A pool robot filters in two stages. This is the second: a basket round the debris canister, which lifts out with it. Coordinates in mm: x from centre, y back from the middle, z above the floor.

- Keep particles from 0.1 mm at 16 m3/h.
- Canister: x ±112, y ±100 at its rim (z 250), narrowing 3 degrees a side to z 127, with a rear notch of radius 52 about y 82. Its rim, 2 thick, stands out 6.5 further all round and rests on this part at z 248.
- Its two clips, 13 wide, stand at x ±118.5 and catch upward at z 263.
- The well round this part has its rim at z 246, at least 6 wide round an opening of x ±126, y −114 to 138, and its floor at 107. This part must shut it.
- A pump tower stands at y 82: collar radius 44.3 with its top at z 246, radius 39 above, where a flow guide round it reaches radius 40.8.
- Inlet spigot at y −70: 144 by 30, narrowing from z 126 to 141.4 by 27.4 at its tip, z 132. It must be found blind.
- 30,000 a year.

The frame is PP, moulded over twelve panels of 60 micron polyester cloth, which its windows hold by a 3 mm lap. The windows open about 545 cm2, so 16 m3/h crosses them at only 0.08 m/s.

The basket repeats the canister's taper and notch, with 5 mm between them at the sides for the water. The taper lets both nest and slide out freely.

A flange 2 mm thick lies on the well's rim and on the tower's collar, with an 83.2 mm hole for the tower. Suction pulls it down, so it shuts without a seal.

In the floor, a mouth flares to about 152 by 38 mm and closes to 144.5 by 30.5, so it finds the spigot from a few millimetres aside. The gap of about 0.3 mm that remains leads from the inlet straight into the well, past both stages, and grows to 0.5 mm on one side when the mouth touches the spigot on the other. Left open, it lets sand of up to 0.5 mm through, five times the 0.1 mm asked for. So the well's designer is asked for a soft rubber sleeve round the spigot, 2 mm thick, up to z 118, with a foot 5 mm wide glued to the well's floor all round, and on its top a 0.5 mm lip that leans up and out to z 121, 3 mm from the spigot. The mouth's flare is the lip's seat: 2 mm from the spigot at that height, it bends the lip inward by 1 mm, and still by 0.7 mm on the far side when the mouth sits 0.3 mm off centre. The inlet's pressure, higher than the well's, holds the lip against the flare. With the sleeve the way past both stages is shut; without it the part misses the 0.1 mm. The canister's rim rests on the flange, at z 248; the mouth's upper edge, at z 126.9, stays 0.1 mm under its floor and bears it only if it sags.

Two upright loops at x ±120 have eyes 13.8 mm wide for the canister's clips, so both stages come out in one lift and part with a pinch.

The model, in CadQuery:

```python
"""Fine filter."""

import math
import cadquery as cq

SIDES = (1, -1)  # left, right
MOUTH_Y = -70
PUMP_Y = 82
TOWER_R = 38.5
COARSE = (112, -100, 100, 52, 127, 250)
FINE = (119, -107, 107, 45, 118, 248)
BASKET_WALL, BASKET_DRAFT = 2, 3
WIDE_WINDOW, NARROW_WINDOW, SMALL_WINDOW, MESH_LAP, MESH_T = (66, 90), (26, 90), (48, 26), 3, 0.5
CLIP_W = 13
CLIP_CATCH = 263
RIM_W = 6.5
THROAT = (140, 26)
WELL_HALF = 128
WELL_FRONT = -116
WELL_REAR = 140
WELL_TOP = FINE[5] - BASKET_WALL
WELL_CORNER = 24
TAPER = math.tan(math.radians(BASKET_DRAFT))


def oblong(w, h, r, u=0, v=0, z=0, inward=0):
    """A rounded rectangle round (u, v) at height z, moved inward all round."""
    return (
        cq.Sketch()
        .rect(w - 2 * inward, h - 2 * inward)
        .vertices()
        .fillet(max(r - inward, 0.4))
        .moved(cq.Location((u, v, z)))
    )


def drafted(w, h, r, u, v, rows):
    """A drafted body, through (how far inside its outline, z)."""
    sections = [oblong(w, h, r, u, v, z, inward) for inward, z in rows]
    return cq.Workplane("XY").placeSketch(*sections).loft(ruled=True)


def basket_skin(size, inward, past=0):
    half, front, rear, notch, floor, rim = size

    def draft(z):
        return inward + TAPER * (rim - z)

    low, high = floor + inward, rim + past
    box = drafted(
        2 * half, rear - front, 16 + half - COARSE[0], 0, (front + rear) / 2,
        [(draft(low), low), (draft(high), high)],
    )
    low, high = floor - 1, rim + past + 1
    hollow = drafted(
        2 * notch, 200, notch - 0.5, 0, PUMP_Y - notch + 100,
        [(-draft(low), low), (-draft(high), high)],
    )
    return box.cut(hollow)


def windows(size):
    """Each mesh window: its plane on the inner face, z pointing outward, and its size."""
    half, front, rear, notch, floor, rim = size
    z = floor + 54
    shrink = BASKET_WALL + TAPER * (rim - z)
    spots = [((s * (half - shrink), y, z), (s, 0), WIDE_WINDOW) for s in SIDES for y in (-38, 38)]
    spots += [((s * 40, front + shrink, z), (0, -1), WIDE_WINDOW) for s in SIDES]
    spots += [((s * 76, rear - shrink, z), (0, 1), NARROW_WINDOW) for s in SIDES]
    planes = [
        (cq.Plane(origin=at, xDir=(-out[1], out[0], 0), normal=(out[0], out[1], -TAPER)), window)
        for at, out, window in spots
    ]
    below = ((51, -12, WIDE_WINDOW), (78, 56, SMALL_WINDOW))  # a lamp under the well's floor, at x -73, y 52, shines up through a small one
    return planes + [
        (cq.Plane(origin=(s * x, y, floor + BASKET_WALL), xDir=(0, 1, 0), normal=(0, 0, -1)), window)
        for x, y, window in below
        for s in SIDES
    ]


def window_cuts(size):
    cuts = []
    for plane, (w, h) in windows(size):
        opening = drafted(w, h, 3, 0, 0, [(0, 0), (-0.12 * 4, 4)])
        mesh = (
            cq.Workplane("XY")
            .placeSketch(oblong(w + 2 * MESH_LAP, h + 2 * MESH_LAP, 4, z=-1))
            .extrude(1 + MESH_T)
        )
        cuts += [cut.val().moved(cq.Location(plane)) for cut in (opening, mesh)]
    return cuts


def filter_mouth(outward, past=0):
    """The flared collar in the fine filter's floor: it finds the inlet spigot from 5 aside, and ends 0.1 under the canister's floor. At z 121 its flare is the seat for the rubber lip that is asked for round the spigot."""
    floor = FINE[4]
    return drafted(
        *THROAT, 4, 0, MOUTH_Y,
        [
            (-(5.8 + outward + 0.58 * past), floor - past),
            (-(2.3 + outward), floor + 6),
            (-(2.25 + outward), COARSE[4] - 0.1 + past),
        ],
    )


def make_fine_filter():
    """The second stage, which the canister nests in"""
    # flange that shuts the well
    flange = (
        cq.Workplane("XY")
        .placeSketch(
            oblong(2 * WELL_HALF, WELL_REAR - WELL_FRONT, WELL_CORNER, 0, (WELL_FRONT + WELL_REAR) / 2, WELL_TOP)
        )
        .extrude(BASKET_WALL)
    )
    tower = cq.Workplane("XY", origin=(0, PUMP_Y, WELL_TOP - 1)).circle(TOWER_R + 3.1).extrude(4)

    basket = basket_skin(FINE, 0).union(flange).cut(tower).cut(basket_skin(FINE, BASKET_WALL, 1))
    for cut in window_cuts(FINE):
        basket = basket.cut(cq.Workplane(obj=cut))
    basket = basket.union(filter_mouth(BASKET_WALL)).cut(filter_mouth(0, 1))

    # loops for the canister's clips
    low, high = FINE[5] - 1, CLIP_CATCH + 3.5
    for s in SIDES:
        basket = basket.union(
            drafted(
                2.4, CLIP_W + 9, 0.5, s * (COARSE[0] + RIM_W + 1.5), 0,
                [(0, low), (0.009 * (high - low), high)],
            )
        )
    clip_eyes = (
        cq.Workplane("XY")
        .box(2 * WELL_HALF, CLIP_W + 0.8, 8)
        .edges("|X")
        .fillet(0.4)
        .translate((0, 0, CLIP_CATCH - 3.9))
    )
    return basket.cut(clip_eyes)


result = make_fine_filter()
```
